This part is the fixed, visible top of a round floor robot, needed 200,000 times a year, and it must show no screws or sink marks. Measured from the body's centre, y forward, and from the deck it lies on, it meets a rim of 102.4 mm inside radius, a front boss 18.5 mm across at y 98, a 23 mm button at y 36 whose 28 mm flange lies 0.4 mm below the deck and must be stopped at deck height, and a lid 132.8 mm wide with R10 corners, flush at 1.6 mm, that runs from y 1 to the rear and hooks tabs under this part as far as y 6 at x ±44. The deck has six cups, 5.2 mm wide and 5.6 mm deep, at (±24, 93), (±77, -7) and (±75, -54), each with a 2.6 mm hole in its 1.2 mm floor, reached from below.

The large show face and the volume call for an ABS injection moulding. A radius of 100 mm leaves a 2.4 mm groove to the rim, and the cut-out for the lid leaves a 2 mm seam. The button's hole is 26 mm, so the plate laps the 28 mm flange by 1 mm nearly all round and stops it.

A border 3 mm wide and 1.6 mm thick stands on the deck and covers the lid's tabs. Inside it the skin is 1.2 mm.

Six bosses reach down to the floors of the cups and take 2.3 x 6 mm tapping screws from below. After the 1.2 mm floor, 4.8 mm of thread is left in each 1.8 mm pilot. A boss on a flat skin would make a thick spot that sinks, so each is cored to within 0.9 mm of the face and stands in a shallow moat. The two front bosses reach 1.5 mm into the border; if their moats stopped at its edge, they would join its full 1.6 mm and might show a sink mark there. These two moats are therefore cut through the border from below, 6.4 mm across and up to 0.9 mm from the face, which leaves 0.75 mm of border outside them. The upper edges are rounded by 0.3 mm.

The model, in CadQuery:

```python
"""Top plate. Its z counts from the floor under the robot, so the deck is at 40.4."""

from math import radians, tan
import cadquery as cq


def both_sides(*places):
    return [(side * x, y) for x, y in places for side in (1, -1)]


WALL = 1.2
DRAFT = 0.75  # degrees
LEAD = 0.3  # lead-in chamfer
SMALL_PILOT = 1.8
SMALL_BOSS = 4.8
RIB = 0.9  # behind faces that show
BODY_R = 110
TOP_Z = 42
DECK_Z = 40.4  # floor of the groove round the plate
PLATE_R, PLATE_BORDER = 100, 3
PANEL_Z = TOP_Z - WALL  # underside of plate and lid inside their borders
BOSS_Y = 98
SCALLOP_D = 24
BUTTON_Y = 36
BUTTON_HOLE_D = 26
LID_HALF, LID_FRONT, LID_CORNER, SEAM = 66.4, 1, 10, 2
PLATE_SCREWS = both_sides((24, 93), (77, -7), (75, -54))
PLATE_BOSS_Z = 34.8


def lean(height):
    """How far a drafted wall leans over that height."""
    return abs(height) * tan(radians(DRAFT))


def cones(places, d0, z0, d1, z1):
    (z0, d0), (z1, d1) = sorted([(z0, d0), (z1, d1)])
    cone = cq.Solid.makeCone(d0 / 2, d1 / 2, z1 - z0)
    return cq.Workplane(origin=(0, 0, z0)).pushPoints(places).eachpoint(cone, True)


def pegs(places, d, z0, z1):
    """Drafted bosses or cores, d across at z0."""
    return cones(places, d, z0, d - 2 * lean(z1 - z0), z1)


def lid_prism(grow, z0, z1):
    depth = 2 * BODY_R
    return (
        cq.Workplane(origin=(0, LID_FRONT - depth / 2, z0))
        .rect(2 * (LID_HALF + grow), depth + 2 * grow)
        .extrude(z1 - z0)
        .edges("|Z")
        .fillet(LID_CORNER + grow)
    )


def plate_prism(inset, z0, z1):
    base = cq.Workplane(origin=(0, 0, z0))
    height = z1 - z0
    scallop = base.center(0, BOSS_Y).circle(SCALLOP_D / 2 + inset).extrude(height)
    button = base.center(0, BUTTON_Y).circle(BUTTON_HOLE_D / 2 + inset).extrude(height)
    return (
        base.circle(PLATE_R - inset)
        .extrude(height)
        .cut(lid_prism(SEAM + inset, z0, z1))
        .cut(scallop)
        .cut(button)
        .edges("|Z")
        .edges("<Y")
        .fillet(0.5)
    )


moat_z = TOP_Z - RIB
moats = plate_prism(PLATE_BORDER, PANEL_Z, moat_z).intersect(
    cones(PLATE_SCREWS, SMALL_BOSS + 3.4, PANEL_Z, SMALL_BOSS + 1.6, moat_z)
)

plate = plate_prism(0, DECK_Z, TOP_Z).faces(">Z").edges().fillet(0.3)
plate = plate.cut(plate_prism(PLATE_BORDER, DECK_Z, PANEL_Z))

# Against sink marks each boss is cored into the skin and stands in a moat; the two front moats go on through the border
plate = (
    plate.cut(moats)
    .cut(pegs(PLATE_SCREWS[:2], SMALL_BOSS + 1.6, DECK_Z, moat_z))
    .union(pegs(PLATE_SCREWS, SMALL_BOSS + 0.1, moat_z, PLATE_BOSS_Z))
)

# Straight holes with a lead-in at the mouth
pilots = (
    cq.Workplane(origin=(0, 0, PLATE_BOSS_Z))
    .pushPoints(PLATE_SCREWS)
    .circle(SMALL_PILOT / 2)
    .extrude(moat_z - PLATE_BOSS_Z)
)
lead_ins = cones(PLATE_SCREWS, SMALL_PILOT + 2 * LEAD, PLATE_BOSS_Z, SMALL_PILOT, PLATE_BOSS_Z + LEAD)
plate = plate.cut(pilots).cut(lead_ins)

result = plate
```
